This housing closes the front of a pump regulator and carries its 24 V pressure-reducing valve. Build rate is 2,400 a year.

Origin: valve axis on the regulator body's joint face. Positions are x/z, facing the body, x right, z up.

- Valve: M20 x 1.5, its coil lying over the body, whose top is at z -20. Nose 31 mm long: 16 mm diameter to 22 deep, then 14. Drain at 15 deep, feed at 24, outlet at the tip. Its angle when tight is random.
- Pilot oil, 39 bar, arrives at -25/-34.
- Reduced pressure goes to the power piston, 30/-71.
- The machine's signal, up to 38 bar, enters by G1/4 from the side and goes to the flow piston, -6/-71.
- Spool head, 11.5 mm, at 12/-43, reaches 24.5 mm out and needs a drain. Its sleeve, 15 mm, stands 1.3 mm out.
- The body's drain to the pump case is a 4 mm hole at 3/-30.
- M6 threads: -31/-76, -31/-46, 33/-56, 32/-32.

The casing deck is at z -87. Air from the pump case must be bled here.

Everything meets the regulator at one flat face, so I put the valve cavity and all the face seals in that face. The valve screws in above the body's top.

Its cavity steps from 18.5 to 16 to 14 mm. Ahead of each step a ring of space surrounds the nose, one for drain and one for feed, so the valve works at whatever angle its thread stops.

One drilling from the top and one across join the valve's drain to the spool's pocket. The top plug, 23 mm above the valve axis, also bleeds the case. The pocket is 13 mm wide and 25 mm deep, which leaves the spool head 0.5 mm at full travel.

Oil at 39 bar in two 22 mm seal recesses and one of 10 mm pushes the joint apart with (2 × 380 + 79) mm² × 3.9 MPa = 3.3 kN, an easy load for four M6 screws.

Grey iron GJL-300, sand cast, suits 2,400 a year and a shape with lobes round its drillings. The underside stays 3 mm above the deck.

The part in CadQuery (millimetres):

```python
"""Solenoid housing.

The brief's origin lies at x 12, y 88, z 237 here; Y runs into the regulator body, Z is up.
"""

import cadquery as cq
from math import radians, tan

X, Y, Z = cq.Vector(1, 0, 0), cq.Vector(0, 1, 0), cq.Vector(0, 0, 1)
DRAFT = 1.2
LEAD_IN, LEAD_SLOPE = 2, tan(radians(30))  # at the mouth of each bore that an O-ring enters
M8_FINE = (8, 1)
M20_FINE = (20, 1.5)
G14 = (13.157, 1.337)
OIL_D, OVERRUN, RING_SEAT = 5, 4, 1.5  # oil drillings, how far they pass each other, and the depth of the seat for a 2 mm O-ring
REG_Y = (88, 224)
SPOOL_X = 24
SPOOL_Z = 194
FLOW_X = 6
ROD_Z = 166
HEAD_Y, HEAD_X, HEAD_Z, HEAD_TOP = 46, (-27, 54), (153, 213), 260
HEAD_SCREWS = [(-19, 161), (-19, 191), (45, 181), (44, 205)]
SOLENOID_X = 12
SOLENOID_Z = 237
CAVITY = [(16, 17, 26), (14, 26, 35)]
FEED, OUTLET, VENT = (-13, 64), (SOLENOID_X, 56), (30, 73)  # plugged drillings round the solenoid valve
FEED_Z, VENT_Z, SPOOL_RING, ROD_RINGS = 203, 206, (21, 198), [(FLOW_X, 167), (38, 167)]
SIGNAL_PORT, POWER_SHIFT = (HEAD_X[1] + 4, OUTLET[1], 164), (35, 173)  # the flow signal's port; x and z of the power shift's drillings


def hole(at, along, d, depth):
    """A round hole from its mouth."""
    return [cq.Solid.makeCylinder(d / 2, depth + 3, cq.Vector(at) - along * 3, along)]


def tapped(at, along, thread, depth, drilled=None):
    d, pitch = thread
    core = round(d - pitch, 1) if d < 14 else int(2 * (d - pitch)) / 2
    return hole(at, along, core, drilled or depth + 3 * pitch) + hole(at, along, d, depth)


def sealed(at, along, d, depth, lead=LEAD_IN):
    """A bore that an O-ring is pushed into."""
    cone = cq.Solid.makeCone(d / 2 + lead * LEAD_SLOPE, d / 2 - LEAD_SLOPE, lead + 1, cq.Vector(at), along)
    return hole(at, along, d, depth) + [cone]


def plugged(at, along, depth, d=OIL_D, overrun=OVERRUN):
    """An oil drilling that a taper plug shuts."""
    return tapped(at, along, M8_FINE, 9, 11) + hole(at, along, d, depth + overrun)


def port(at, along, depth, thread_depth=15):
    """A G1/4 port with its spot face, and the drilling behind it."""
    return hole(at, along, 21, 0) + tapped(at, along, G14, thread_depth, thread_depth + 2.5) + hole(at, along, OIL_D, depth + OVERRUN)


def every(groups):
    return [item for group in groups for item in group]


def drafted(sketch, z, height):
    """Raises a sketch with the draft of a sand casting."""
    foot = sketch.reset().faces().val().outerWire().moved(cq.Location((0, 0, z)))
    top = foot.offset2D(-height * tan(radians(DRAFT)), "intersection")[0].moved(cq.Location((0, 0, height)))
    return cq.Workplane(obj=cq.Solid.makeLoft([foot, top], True))


HEAD_RINGS = [(*SPOOL_RING, 28), *[(*at, 18) for at in ROD_RINGS], (FEED[0], FEED_Z, 6), (SOLENOID_X, SOLENOID_Z, 22)]  # x, z, bore of the O-ring
VALVE_AT = cq.Vector(SOLENOID_X, REG_Y[0], SOLENOID_Z)
HEAD_HOLES = every([
    *[hole((x, REG_Y[0], z), -Y, d + 4, RING_SEAT) for x, z, d in HEAD_RINGS],
    *[hole((x, REG_Y[0], z), -Y, 6.6, REG_Y[0] - HEAD_Y - 4) + hole((x, HEAD_Y, z), Y, 11, 5) for x, z in HEAD_SCREWS],
    hole((SPOOL_X, REG_Y[0], SPOOL_Z), -Y, 13, 25),
    # ahead of each step the cavity leaves a gallery round the valve's nose, for drain and feed
    hole(VALVE_AT, -Y, 18.5, CAVITY[0][1]) + tapped(VALVE_AT, -Y, M20_FINE, 9)[1:],
    *[sealed(VALVE_AT - Y * start, -Y, d, end - start, 1) for d, start, end in CAVITY],
    # pilot oil in
    hole((FEED[0], REG_Y[0], FEED_Z), -Y, OIL_D, REG_Y[0] - FEED[1] + OVERRUN) + port((*FEED, HEAD_TOP), -Z, HEAD_TOP - FEED_Z, 10)[1:],
    plugged((HEAD_X[0] + 2, FEED[1], SOLENOID_Z), X, SOLENOID_X - HEAD_X[0] - 6, 3),
    # reduced pressure out, to the tip of the power piston
    port((*OUTLET, HEAD_TOP), -Z, HEAD_TOP - POWER_SHIFT[1] - 3, 10)[1:] + plugged((HEAD_X[0], OUTLET[1], POWER_SHIFT[1]), X, POWER_SHIFT[0] - HEAD_X[0], 4, 1),
    hole((POWER_SHIFT[0], REG_Y[0], POWER_SHIFT[1]), -Y, 4, REG_Y[0] - OUTLET[1] + OVERRUN),
    # G1/4, to the flow piston; the machine's flow signal line replaces the plug
    port(SIGNAL_PORT, -X, SIGNAL_PORT[0] - FLOW_X) + hole((FLOW_X, REG_Y[0], SIGNAL_PORT[2]), -Y, OIL_D, REG_Y[0] - OUTLET[1] + OVERRUN),
    # drain; its plug is the highest point of the case, and bleeds it
    port((*VENT, HEAD_TOP), -Z, HEAD_TOP - SPOOL_Z + 5, 10)[1:] + hole((VENT[0], REG_Y[0], VENT_Z), -Y, 4, REG_Y[0] - VENT[1]),
    plugged((VENT[0] + 13, VENT[1], SOLENOID_Z), -X, VENT[0] + 9 - SOLENOID_X, 3),
])


def solenoid_housing_casting(stock=0):
    (left, right), end = HEAD_X, REG_Y[0] + 6
    foot = (
        cq.Sketch()
        .polygon([(left, HEAD_Y - 2), (right, HEAD_Y - 2), (right, end), (left, end), (left, HEAD_Y - 2)])
        .vertices("<Y")
        .fillet(4)
    )
    casting = (
        cq.Workplane("XY", origin=(0, 0, HEAD_Z[0]))
        .placeSketch(foot)
        .extrude(HEAD_Z[1] - HEAD_Z[0], taper=DRAFT)
    )
    x, z = HEAD_SCREWS[3]  # the shoulder is round about its screw
    shoulder = (
        cq.Workplane("XZ")
        .moveTo(x, z + 8.5)
        .radiusArc((x + 9.5, z - 1), 9.5)
        .lineTo(right + 1, z - 1)
        .lineTo(right + 1, z + 8.5)
        .close()
        .extrude(-end)
    )
    tower = (  # a lobe round each drilling
        cq.Sketch()
        .polygon([
            (left + 1.5, end - 1.5), (left + 1.5, 51), (-4, 51), (3, HEAD_Y - 0.5), (21, HEAD_Y - 0.5),
            (27, 59), (43.5, 61), (43.5, end - 1.5), (left + 1.5, end - 1.5),
        ])
        .vertices("not >Y")
        .fillet(9)
    )
    boss = (  # boss of the signal port
        cq.Workplane("YZ", origin=(right - 6, 0, 0))
        .moveTo(OUTLET[1] - 11, HEAD_Z[0])
        .lineTo(OUTLET[1] + 11, HEAD_Z[0])
        .lineTo(OUTLET[1] + 10.5, ROD_Z)
        .threePointArc((OUTLET[1], ROD_Z + 10.5), (OUTLET[1] - 10.5, ROD_Z))
        .close()
        .extrude(10 + 2 * stock)
    )
    return (
        casting.cut(shoulder)
        .union(drafted(tower, HEAD_Z[1] - 1, HEAD_TOP + stock - HEAD_Z[1] + 1))
        .union(boss)
    )


# the joint face is milled flat
milled = cq.Workplane("XZ", origin=(0, REG_Y[0], 0)).rect(400, 800).extrude(-20)
housing = solenoid_housing_casting().cut(milled).cut(cq.Workplane().newObject(HEAD_HOLES))

result = housing
```
